A stabilised camera unit of about 0.2 kg hangs in front of a drone's nose, and this piece carries it. Measured from the unit's vertical axis, four rubber dampers hang at 32 mm to each side, 16 mm ahead and behind; their necks suit 6 mm holes in a 2 mm plate. The nose offers a flat ledge, level with these necks and 93 mm wide, that starts 38 mm behind the axis and ends at 88 mm, with M3 threads 40 mm to each side, 46 mm behind. A hard landing makes 20 N of the unit's weight. Cooling pins on the unit, over an area of 30 x 26 mm round the axis, give off heat just below. It works in rain; 120 a year.

Dampers and ledge lie at one level, so a flat plate does the job, and the dampers' necks set its thickness at 2 mm. It is laser-cut from 6061-T6 and anodised.

The plate bends most over the ledge's front edge: 20 N × 38 mm = 760 N mm. About 54 mm of width is left there between the cut-outs, a section of 36 mm³, so the stress is 21 MPa. The plate is 74 mm wide in front and grows to 92 mm at the ledge, where the moment is largest. It lies on the ledge for 22 mm, past the two screws.

A 38 x 32 mm window above the cooling pins lets their warm air rise. Slots between the dampers, one across in front of the ledge and two four-sided openings over it take out more weight. Four further 3.2 mm holes stand round the window.

The part in build123d (millimetres):

```python
"""Nose bracket. About the gimbal's yaw axis."""

from build123d import *

M3_CLOSE = 3.2
PLATE_T = 2
NOSE_SCREWS = [(-40, -106), (40, -106)]
GIMBAL_Y = -152
DAMPERS = [(x, y) for y in (-16, 16) for x in (-32, 32)]
DAMPER_HOLE = 6
BRACKET_SIDE = ((37, -32, 14), (46, 18, 20), (46, 60, 10))  # the nose bracket's right edge: x, y and corner radius
BRACKET_EYE = ((8, 51, 2), (9.5, 38, 4), (28, 37, 4), (38, 51, 2))
BRACKET_WINDOW, BRACKET_HOLES, CROSS_SLOT_Y, CROSS_SLOT, SIDE_SLOT = (38, 32), (46, 42), 31, (34, 4), (15, 5)
CUT = Mode.SUBTRACT


def outline(*corners):
    """A polygon; a corner given as (x, y, r) is rounded."""
    with BuildSketch() as sketch:
        Polygon(*[c[:2] for c in corners], align=None)
        for x, y, r in [c for c in corners if len(c) == 3]:
            fillet(sketch.vertices().sort_by_distance((x, y, 0))[0], r)
    return sketch.sketch


def shifted(points, dy):
    return [(x, y + dy) for x, y in points]


with BuildPart() as plate:
    with BuildSketch():
        add(outline(*[(-x, y, r) for x, y, r in reversed(BRACKET_SIDE)], *BRACKET_SIDE))
        RectangleRounded(*BRACKET_WINDOW, 2, mode=CUT)
        for s in (-1, 1):
            add(outline(*[(s * x, y, r) for x, y, r in BRACKET_EYE]), mode=CUT)
        with Locations((0, CROSS_SLOT_Y)):
            SlotOverall(*CROSS_SLOT, mode=CUT)
        with GridLocations(2 * DAMPERS[-1][0], 0, 2, 1):
            SlotOverall(*SIDE_SLOT, rotation=90, mode=CUT)
        with GridLocations(*BRACKET_HOLES, 2, 2):
            Circle(M3_CLOSE / 2, mode=CUT)
        with Locations(*shifted(NOSE_SCREWS, -GIMBAL_Y)):
            Circle(M3_CLOSE / 2, mode=CUT)
        with Locations(*DAMPERS):
            Circle(DAMPER_HOLE / 2, mode=CUT)
    extrude(amount=PLATE_T)

result = plate.part
```
